- Job: carries a can opener's hand torque from the knob to a gear and a toothed feed wheel.
- Datum: the gear's front face, on the shaft axis.
- Behind the datum sit the gear and the feed wheel, 2.5 mm thick each, and both must turn with the shaft. Their holes are 5.6 mm square with corners cut to 6.9 mm. The wheel's rear face has an 8.5 mm countersink, and a can's wall passes right behind it.
- In front, the shaft runs in a 7 mm bore.
- The plastic knob is moulded onto it. Its 14 mm hub begins 11.6 mm in front of the datum, with room inside up to 32 mm.
- Loads: 4 N m at worst. The can pushes sideways on the feed wheel, 4.8 mm behind the datum, with up to 1,680 N.
- Wet, salty food. 300,000 a year.

Both ends must pass torque, and the middle must run in a bearing. That suits a cold-headed pin in 304 stainless, formed like a bolt, whose tail can be peened at assembly.

The journal is 6.9 mm, for 0.1 mm of play. The head in the knob is 10.5 mm round with four flats 8.5 mm apart, and 7 mm long, so the plastic cannot slip round it or pull off.

The tail is headed square, 5.4 mm across flats with corners cut to 6.7 mm, and 5.9 mm long, so it enters gear and wheel with 0.2 mm of play. Peening swells it tight in both, to the 5.6 mm drawn. Its end fills the countersink flush, so the can's wall clears it.

The square is the weakest section. The worst side load gives 1,680 N × 4.8 mm / 22 mm³ = 370 MPa at its corners. The headed steel should carry that, but it needs a test.

CAD program (FreeCAD, mm):

```python
"""Drive shaft, drawn as peened. The knob is moulded round the square head. The square tail, below z = 0, carries drive gear and feed wheel."""

import FreeCAD as App
import Part
from FreeCAD import Vector

PLAY = 0.2
RUN = 0.1
PLATE_T = 2
LEVER_T = 2.5
BORE = 7
FLANGE_T = 4.8
BUSH_PEEN = (11.5, 1)
THRUST_WASHER = (7, 13, 1)  # DIN 988 shim ring
SHAFT_HEAD, HEAD_AF, DRIVE_AF = (10.5, 7), 8.5, 5.6
FEED_T = 2.5
FEED_SINK = 8.5
GEAR_T = 2.5
KNOB_H = 22
HEAD_COVER = 1
RECESS = 1.2
FEED_BACK = -PLATE_T - LEVER_T
GEAR_SEAT, KNOB_SEAT = FEED_BACK - FLANGE_T - RUN, BUSH_PEEN[1] + THRUST_WASHER[2] + PLAY
HEAD_SEAT = KNOB_H - RECESS - HEAD_COVER - SHAFT_HEAD[1]
SHAFT_D, SHAFT_L, DRIVE_L = BORE - RUN, KNOB_SEAT + HEAD_SEAT - GEAR_SEAT, GEAR_T + FEED_T


def squared(bar, flats, z, length):
    """A round with four flats."""
    block = Part.makeBox(2 * flats, 2 * flats, length, Vector(-flats, -flats, z))
    core = Part.makeBox(flats, flats, length, Vector(-flats / 2, -flats / 2, z))
    return bar.cut(block.cut(core))


shaft = Part.makeCylinder(SHAFT_D / 2, DRIVE_L + SHAFT_L, Vector(0, 0, -DRIVE_L))
head = Part.makeCylinder(SHAFT_HEAD[0] / 2, SHAFT_HEAD[1], Vector(0, 0, SHAFT_L))
head = squared(head, HEAD_AF, SHAFT_L, SHAFT_HEAD[1])

# The tail swells tight in both wheels, and is peened flush so that the can's wall clears it.
shaft = squared(shaft, DRIVE_AF, -DRIVE_L, DRIVE_L)
peen = Part.makeCone(FEED_SINK / 2, 0, FEED_SINK / 2, Vector(0, 0, -DRIVE_L))

result = shaft.fuse(head).fuse(peen).removeSplitter()
Part.show(result)
```
